This plate closes the lower end of a radar spindle's housing, and everything that drives the spindle hangs from it. Origin: spindle axis at the housing's lower face; x points to the motor; in mm.

- The housing has a 42 bore and three M3 threads on a 49 circle, at 0, 120 and 240 degrees.
- The lower bearing's outer ring, 42 outside, must be held 2 above the housing's face, under 70 N preload. A turning hub of 33.5 passes through.
- Four 8 mm pillars with M4 screws from below, at x = -22 and 14, y = ±27, carry a still mast's foot: up to 220 N sideways, 40 below the face.
- Motor slide: M3 standoffs at x = 35.4 and 55.4, y = ±27.
- Encoder reader: M3 at (-28.7, ±9). It reads a magnetic ring, 40 across, that turns with the hub; the ring's top is 7 below the housing's face, and the plate must stay clear of it.
- A belt guard is pushed on from both ends and screwed there.
- Room: x = -40 to 67, y = ±39.
- Five a year.

The plate has to hold a bearing true to the housing and also take tapped holes in face and ends, so I mill it from 6061-T6. Spigot, bore, outline and face holes come from one setting.

A spigot of 41.96 mm enters the 42 mm bore and stands 2 mm high, so it centres the plate and carries the bearing's outer ring at once. Its 38 mm bore clears the turning hub by 2.25 mm all round.

The outline runs from x = -35 to 62 and is 66 mm wide. That takes in every fixing and leaves room for the guard's walls.

At 6 mm thick, the M4 pillar screws get 6 mm of thread. The guard's M3 threads, two in each end at y = ±18 and 7 mm deep, keep 1.5 mm of metal above and below.

The model, in FreeCAD:

```python
"""Bearing plate. Its top lies on z = 0; the spigot enters the housing and carries the lower bearing's outer ring."""

import math
import FreeCAD as App
import Part
from FreeCAD import Vector

SIDES = (-1, 1)
CLEAR = {3: 3.4, 4: 4.5, 5: 5.5}  # ISO 273 clearance holes
LEAD = 0.5  # lead-in chamfer on seats and spigots


def grid(x, y, centre=(0, 0)):
    """The corners of a rectangle x by y."""
    return [(centre[0] + i * x / 2, centre[1] + j * y / 2) for j in SIDES for i in SIDES]


def ring(d, count, start=0):
    """Even places on a circle of diameter d."""
    return [(d / 2 * math.cos(a), d / 2 * math.sin(a)) for a in (math.radians(start + 360 * k / count) for k in range(count))]


def belt_slant(length, big, small):
    """The angle between the line of centres and the straight runs of a taut belt, in radians."""
    slant = 0
    for _ in range(20):
        slant = math.atan(2 * (big - small) / (length - math.pi * (big + small) - 2 * slant * (big - small)))
    return slant


def through_hole(x, y, d):
    """A cutter of diameter d through the plate and its spigot."""
    return Part.makeCylinder(d / 2, BEARING_PLATE_T + SPIGOT_H + 2, Vector(x, y, -BEARING_PLATE_T - 1))


SPIN_BEARING = (30, 42, 7, 35)
HOUSING_SCREWS = ring(49, 3)
BEARING_PLATE_T, SPIGOT_H, SPIGOT_D, SPIGOT_BORE = 6, 2, 41.96, 38
DRIVE_PLATE_W, DRIVE_PLATE_R, BEARING_PLATE_BACK, BEARING_PLATE_END = 66, 4, -35, 62
PILLAR_X = (-22, 14)
PILLAR_Y = 27
PILLARS = [(x, s * PILLAR_Y) for s in SIDES for x in PILLAR_X]
GUARD_X, GUARD_L = (BEARING_PLATE_BACK + BEARING_PLATE_END) / 2, (BEARING_PLATE_END - BEARING_PLATE_BACK) / 2
GUARD_SCREW_Y = 18
GUARD_TAPPED = 7
GUARD_SCREWS = [(Vector(GUARD_X + x, y, -BEARING_PLATE_T / 2), Vector(-x, 0, 0)) for x, y in grid(2 * GUARD_L, 2 * GUARD_SCREW_Y)]  # place, direction into the plate
SLIDE_SCREWS = grid(20, 2 * PILLAR_Y)
STEPPER_SHAFT = 5
BELT_PITCH = 2
BELT_TEETH = 96
MOTOR_PULLEY, SPINDLE_PULLEY = (24, STEPPER_SHAFT, 18, 18, 6), (72, SPIN_BEARING[0], 50, 38, 5)  # teeth, bore, flange, hub, hub length
BIG_R, SMALL_R = (pulley[0] * BELT_PITCH / (2 * math.pi) for pulley in (SPINDLE_PULLEY, MOTOR_PULLEY))
BELT_SLANT = belt_slant(BELT_TEETH * BELT_PITCH, BIG_R, SMALL_R)
BELT_CENTRES = (BIG_R - SMALL_R) / math.sin(BELT_SLANT)
SLIDE_TAPS = [(BELT_CENTRES + x, y) for x, y in SLIDE_SCREWS]
CODE_D = 40
READER, READER_GAP = (13, 28, 6), 0.2  # level with the ring's rim; the air gap is set with a shim
READER_X = -(CODE_D + READER[0]) / 2 - READER_GAP
READER_SCREWS = [(READER_X - 2, s * 9) for s in SIDES]

plate = Part.makeBox(2 * GUARD_L, DRIVE_PLATE_W, BEARING_PLATE_T, Vector(BEARING_PLATE_BACK, -DRIVE_PLATE_W / 2, -BEARING_PLATE_T))
corners = [e for e in plate.Edges if abs(e.CenterOfMass.z + BEARING_PLATE_T / 2) < 1e-6]
plate = plate.makeFillet(DRIVE_PLATE_R, corners)

spigot = Part.makeCylinder(SPIGOT_D / 2, SPIGOT_H)
rim = [e for e in spigot.Edges if abs(e.CenterOfMass.z - SPIGOT_H) < 1e-6]
spigot = spigot.makeChamfer(LEAD, rim)
plate = plate.fuse(spigot).removeSplitter()

holes = [through_hole(0, 0, SPIGOT_BORE)]
for places, d in ((HOUSING_SCREWS, CLEAR[3]), (PILLARS, 4), (READER_SCREWS + SLIDE_TAPS, 3)):
    holes += [through_hole(x, y, d) for x, y in places]
holes += [Part.makeCylinder(1.5, GUARD_TAPPED, place, inward) for place, inward in GUARD_SCREWS]

result = plate.cut(holes)
Part.show(result)
```
